- Guides one sample from a port under a lid into a test tube, without splashing its neighbours.
- Datum: underside of the lid, on the port's axis, downward positive.
- Port: male Luer cone to ISO 80369-7, 6% taper, 3.96 at the tip. It runs from 7.5 to its tip at 16. The needle is pushed on by hand with about 25 N and pulls off for rinsing.
- Tube mouths: at 12.6 for tall tubes, and down to 23.3 for short ones before the lid's seal settles. The needle must end at least 3 mm inside either.
- Smallest tube bore: about 10.
- The lid is put down on legs 52 long; the needle must stay 10 clear of the bench.
- Passage at least 1 mm.
- Methanol, acetonitrile, ethanol and water, with nothing leached into the sample.
- 12,000 a year.

Short tubes set the length. The tip must lie at 26.3 mm or lower, and the bench limit is 42 mm. The cones wedge with 6 mm of overlap, which puts the hub's mouth at 10 mm, so a 17.5 mm needle ends at 27.5 mm. It enters short tubes by 4.2 mm and tall ones by about 15 mm.

In tall tubes the hub goes in as well, so it is only 6 mm across.

The socket is 4.29 mm at the mouth, with a 6% taper, 8.5 mm deep. At 6 mm of overlap the cones are 0.03 mm tight.

Medical PP is clean with these solvents, and 12,000 a year pays for a mould. One core pin forms the socket and the bore, which narrows from 1.5 to 1.2 mm so that the pin draws. The spout is 2.4 mm across at its end, a 0.6 mm wall.

The model, in build123d:

```python
"""Needle. Female Luer hub and a spout that ends inside the tube.

Z points up from the hub's mouth, which lies 10 mm below the lid's underside.
"""

from build123d import *

LUER_MOUTH = 4.29
LUER_TAPER = 0.06
LUER_L = 8.5
NEEDLE_L, NEEDLE_HUB_D, NEEDLE_D, NEEDLE_BORE = 17.5, 6, 2.4, 1.2
LUER_FLOOR = LUER_MOUTH - LUER_TAPER * LUER_L


def section(points, plane=Plane.XZ):
    """Half section of a round piece from (diameter, height) pairs."""
    with BuildSketch(plane) as half:
        with BuildLine():
            Polyline([(d / 2, h) for d, h in points], close=True)
        make_face()
    return half.sketch


throat = -LUER_L - 2
with BuildPart() as needle:
    revolve(section([(LUER_MOUTH, 0), (NEEDLE_HUB_D, 0), (NEEDLE_HUB_D - 0.4, -LUER_L - 0.4), (NEEDLE_D + 0.5, throat - 0.4),
                     (NEEDLE_D, -NEEDLE_L), (NEEDLE_BORE, -NEEDLE_L), (NEEDLE_BORE + 0.3, throat), (LUER_FLOOR, -LUER_L)]), Axis.Z)

result = needle.part
```
